- Housing of a 1U rack power strip: a 429 mm long body that carries a row of front modules. 20,000 a year.
- Datum: centreline of the front face; depths run backwards.
- Rack height 44.45 mm; total depth 55 mm at most.
- Modules: 40.3 mm wide, front flush with the housing. Skirts 2.8 mm thick and 14 mm deep, each with an outside groove 1.4 mm deep, from 10.5 to 12.3 mm down. They slide in from one end.
- A contact tray 40.3 mm wide stands 42.4 mm down. The switch needs 31.2 mm clear along the middle.
- End caps: 44 mm square, side grooves 2 × 0.6 mm at 27, 31 and 35 mm down. Each takes two ST 2.9 screws, 19 mm either side of centre and 22 mm down. One cap's collars leave 5.5 mm round each screw seat.
- M4 earth stud: 25 mm from the cord end, 10 mm off centre, head 7.6 × 2.2 mm, not proud of the back. The housing is earthed through it.
- A module may be pulled out with 54 N, or pushed in or sideways with 100 N.

Everything the modules and caps need runs the full length, so an extrusion in 6063-T6 gives it in one section: a channel, open at the front, with 1.6 mm walls.

A rail 1.4 mm wide and 1.5 mm high on each wall enters the module's groove and overlaps it by 1.15 mm. A sideways push could spread the walls, so a lip stands 0.25 mm behind each skirt and makes the module tie them together. The lips leave 31.8 mm between them for the switch.

The screw ports are 5.2 mm round, inside the collars' 5.5 mm, with a 2.3 mm bore in which the screws form their thread. A 60 degree mouth keeps them open, so the die needs no closed core.

The side walls run 2.5 mm past the floor at the back, which clears the stud's 2.2 mm head and makes the depth 46.5 mm. The stud's hole is 4.3 mm. Anodising insulates, so the earth spot is masked. The side grooves match the caps and leave 1.0 mm of wall there.

The part in CadQuery (millimetres):

```python
"""Profile. x = 0 is the cord end; z = 0 is the back edge of the side walls, and the front face is at z = 46.5."""

from math import radians, tan
import cadquery as cq

SIDE, FEET = 44, 2.5
TOP, AXIS = FEET + SIDE, FEET + SIDE / 2
PITCH, SOCKETS, COVER = 43, 7, 42
LENGTH = COVER + (SOCKETS + 2) * PITCH
PROFILE_WALL, PROFILE_R = 1.6, 0.3
GROOVES, GROOVE_W, GROOVE_DEEP, GROOVE_PITCH, GROOVE_DOWN = 3, 2, 0.6, 4, 9
INSIDE = SIDE / 2 - PROFILE_WALL
FLOOR = FEET + PROFILE_WALL
RAIL_DOWN, RAIL_H, RAIL_W = 10.5, 1.5, 1.4  # rails that hold the modules
LIP_T, LIP_H = 1.2, 2  # a lip hooks behind each skirt, so that the modules tie the walls together
PORT_Y, PORT_D, PORT_OPEN = 19, 5.2, 60  # screw ports
STUD_X = 25
STUD_Y = -10
STUD_HOLE = 4.3
PILOT_D = 2.3
PLAY = 0.25
SKIRT = 2.8
SKIRT_H = 14


def body_section():
    """The grooved square that the profile and both caps share."""
    grooves = [
        (x, (i - (GROOVES - 1) / 2) * GROOVE_PITCH - GROOVE_DOWN)
        for x in (-SIDE / 2, SIDE / 2)
        for i in range(GROOVES)
    ]
    return cq.Sketch().rect(SIDE, SIDE).push(grooves).rect(2 * GROOVE_DEEP, GROOVE_W, mode="s").reset()


body = cq.Workplane("YZ", origin=(0, 0, AXIS)).placeSketch(body_section()).extrude(LENGTH)
feet = cq.Workplane("YZ").center(0, FEET / 2).rect(SIDE, FEET).extrude(LENGTH)
hollows = (
    cq.Workplane("YZ")
    .pushPoints([(0, FEET - SIDE / 2), (0, FLOOR + SIDE / 2)])
    .rect(2 * INSIDE, SIDE)
    .extrude(LENGTH)
)

rail = (
    cq.Workplane("YZ")
    .center(INSIDE - RAIL_W / 2, TOP - RAIL_DOWN - RAIL_H / 2)
    .rect(RAIL_W, RAIL_H)
    .extrude(LENGTH)
)

lip_y = INSIDE - SKIRT - 2 * PLAY - LIP_T
lip_z = TOP - SKIRT_H - PLAY
lip = (
    cq.Workplane("YZ")
    .polyline([
        (INSIDE, lip_z - LIP_T),
        (INSIDE, lip_z),
        (lip_y + LIP_T, lip_z),
        (lip_y + LIP_T, lip_z + LIP_H),
        (lip_y, lip_z + LIP_H),
        (lip_y, lip_z - LIP_T),
    ])
    .close()
    .extrude(LENGTH)
)

mouth = PORT_D * tan(radians(PORT_OPEN / 2))
port = (
    cq.Workplane("YZ", origin=(0, PORT_Y, AXIS))
    .moveTo(SIDE / 2 - PORT_Y, PORT_D / 2)
    .lineTo(0, PORT_D / 2)
    .threePointArc((-PORT_D / 2, 0), (0, -PORT_D / 2))
    .lineTo(SIDE / 2 - PORT_Y, -PORT_D / 2)
    .close()
    .extrude(LENGTH)
    .cut(cq.Workplane("YZ", origin=(0, PORT_Y, AXIS)).circle(PILOT_D / 2).extrude(LENGTH))
    .cut(
        cq.Workplane("YZ", origin=(0, PORT_Y, AXIS))
        .polyline([(0, 0), (-PORT_D, mouth), (-PORT_D, -mouth)])
        .close()
        .extrude(LENGTH)
    )
)

profile = body.union(feet).cut(hollows)
for part in (rail, lip, port):
    profile = profile.union(part).union(part.mirror("XZ"))


def is_tip(edge):
    z = edge.Center().z
    return z < 0.1 or z > AXIS + PORT_D or abs(z - FLOOR) < 0.1


profile = profile.edges("|X").filter(is_tip).fillet(PROFILE_R)
profile = profile.cut(
    cq.Workplane("XY", origin=(STUD_X, STUD_Y, 0)).circle(STUD_HOLE / 2).extrude(FLOOR)
)

result = profile
```
